Each half of a pool cleaner's front roller needs a core to carry its rubber blades; 60,000 a year. Measure x outward from the machine's middle.

- Inner bearing: a fixed stub of glass-filled PBT, from x 5.2 to 15, 35.1 mm across at its root and 34.9 at x 14.5, with a 37.4 mm shoulder at 5.2.
- Blade sleeve: x 9 to 108. As moulded its bore is 36.8 mm at x 9 and narrows outward by 0.55° a side. It should be stretched by 1.6 mm on the radius. Two opposite slots, 4.9 wide and 30 long, open at its inner end.
- Drive: an 8 mm hexagon bar, its end at x 102, tapped M4. It comes out of a gear whose 15 mm hub ends at x 114.6. The gearbox face is at 115.

Speed is 130 rpm, and a jam gives 1.3 N m. The core must not hold air under water.

The inner end runs on PBT in gritty water, so the core is acetal, moulded as a long cup that opens toward the machine's middle.

Outside it is 40 mm across at x 9 and tapers by 0.55° a side. That matches the sleeve and lets it slide on from the small end until it meets a low flange. Two keys, 4.8 mm wide and 30 mm long, fill the sleeve's slots. In a jam each carries 1300/20/2 = 32.5 N.

The wall is 2.3 mm thick. The open end runs on the stub with 0.4 mm of play on the diameter and 0.3 mm from its shoulder.

At the far end a hexagon socket takes the bar. Its floor stops 0.1 mm short of the bar's end, so an M4 screw, reached through the open cup, clamps the core against the gear's hub. The rest of the end wall stands back 1.4 mm from the gearbox. Four 6 mm holes in it let the air out.

The model, in CadQuery:

```python
"""Roller core. Its axis is z, which is the brief's x."""

import math
import cadquery as cq

DRAFT, PIN_DRAFT = 0.6, 0.55  # degrees: of walls, and of core pins and fits
HEX = 8
HEX_FIT = 0.15
HEX_LAND = 5
ROLLER_X = (9, 108)
ROLLER_CORE_R = 20
BRUSH_HUB_X = (114.6, 131.9)
ROLLER_SHAFT_X = (102, 144)
SUPPORT_HALF = 3.5
FLOOD_D = 6
CORE_FLOOD_R = 13
CORE_FLOODS = 4


def tan(degrees):
    return math.tan(math.radians(degrees))


def core_r(x):
    return ROLLER_CORE_R - (x - ROLLER_X[0]) * tan(PIN_DRAFT)


def inner(x):
    return core_r(x) - 2.3


def core_keys(r):
    return (
        cq.Workplane("XY", origin=(0, 0, ROLLER_X[0] - 0.1))
        .pushPoints([(0, r - 0.3), (0, 0.3 - r)])
        .rect(4.8, 2.6)
        .extrude(30.1, taper=PIN_DRAFT)
    )


start, end = SUPPORT_HALF + 2, BRUSH_HUB_X[0]
socket = ROLLER_SHAFT_X[0] - 0.1
section = [
    (inner(start), start), (ROLLER_CORE_R + 1.2, start), (ROLLER_CORE_R + 1.2, ROLLER_X[0]), (core_r(ROLLER_X[0]), ROLLER_X[0]),
    (core_r(end), end - 1), (9, end - 1), (9, end), (0, end), (0, socket - 3), (7.2, socket - 3), (7.4, end - 3.4), (inner(end), end - 3.4),
]
core = (
    cq.Workplane("XZ")
    .polyline(section)
    .close()
    .revolve(360, (0, 0), (0, 1))
    .edges("%CIRCLE")
    .filter(lambda e: abs(e.Center().z - (end - 1)) < 0.01 and e.radius() > 10)
    .fillet(1)
    .union(core_keys(ROLLER_CORE_R))
)

# A cored socket for the hexagon bar: a parallel land at its floor, and a drafted lead-in from the end.
top = cq.Workplane("XY", origin=(0, 0, end))
flats = HEX + HEX_FIT
lead_in = end - socket - HEX_LAND
mouth = flats + 2 * lead_in * tan(DRAFT)
core = (
    core.copyWorkplane(top)
    .polygon(6, 2 * flats / math.sqrt(3))
    .cutBlind(socket - end)
    .copyWorkplane(top)
    .polygon(6, 2 * mouth / math.sqrt(3))
    .cutBlind(-lead_in, taper=DRAFT)
    .copyWorkplane(top)
    .circle(4.5 / 2)
    .cutBlind(socket - 4 - end)
    .copyWorkplane(top)
    .polarArray(CORE_FLOOD_R, 0, 360, CORE_FLOODS)
    .circle(FLOOD_D / 2)
    .cutBlind(-4)
)

result = core
```
